Between a rigid screw cap and the rim of a glass vial sits the part that does the sealing. It is thrown away with the vial, so it has to be very cheap; 20 million are needed a year.

What it must do:
- Stop toluene, water and ethanol, liquid and vapour, from -20 to 60 °C.
- Make up for small flaws in a fire-polished rim, 16.5 mm inside and 19.5 outside, with 0.5 mm rounded edges.
- Act as the cap's stop: at about 170 N on the rim, the cap's ceiling should come to rest 1.3 mm above it. The load can reach 340 N.
- Fit a ceiling seat 19.7 mm across and 0.9 deep, entering past thread crests of 19.9 mm. A groove 0.6 mm wide and 0.3 deep runs round the ceiling's edge, so the flat ceiling is 18.5 mm across.
- Stay in the cap when it is taken off.

Two jobs pull apart here: a barrier to solvent and a spring. A laminate does both in one piece. Soft aluminium foil, 0.025 mm thick, faces the sample, and cork behind it supplies the spring. PTFE-faced silicone would also work but costs more.

The disc is 2 mm thick, so resting at 1.3 mm squeezes it by 0.7 mm, or 35%. The rim's ring is 85 mm², which puts 2 MPa on it at 170 N, on average. Its outer 0.5 mm lies under the ceiling's groove and presses less; if it bore nothing, the other 55 mm² would take 3.1 MPa. Whether cork gives exactly that much is to be tested.

At 19.7 mm across it fills the seat, passes the thread with 0.1 mm a side and covers the rim by the same. It is a plain disc at stock thickness, so one stroke of a steel-rule die cuts foil and cork together from laminated strip. The foil lies against the cutting plate to stay flat. A spot of glue on the cork side keeps it in the cap. Strong acids and alkalis attack the foil.

CAD program (CadQuery, mm):

```python
"""Liner."""

import cadquery as cq

LINER_D = 19.7  # it passes the crests of the cap's thread untouched and covers the rim
LINER_T = 2  # free thickness, with the foil

liner = cq.Workplane("XY").circle(LINER_D / 2).extrude(LINER_T)

result = liner
```
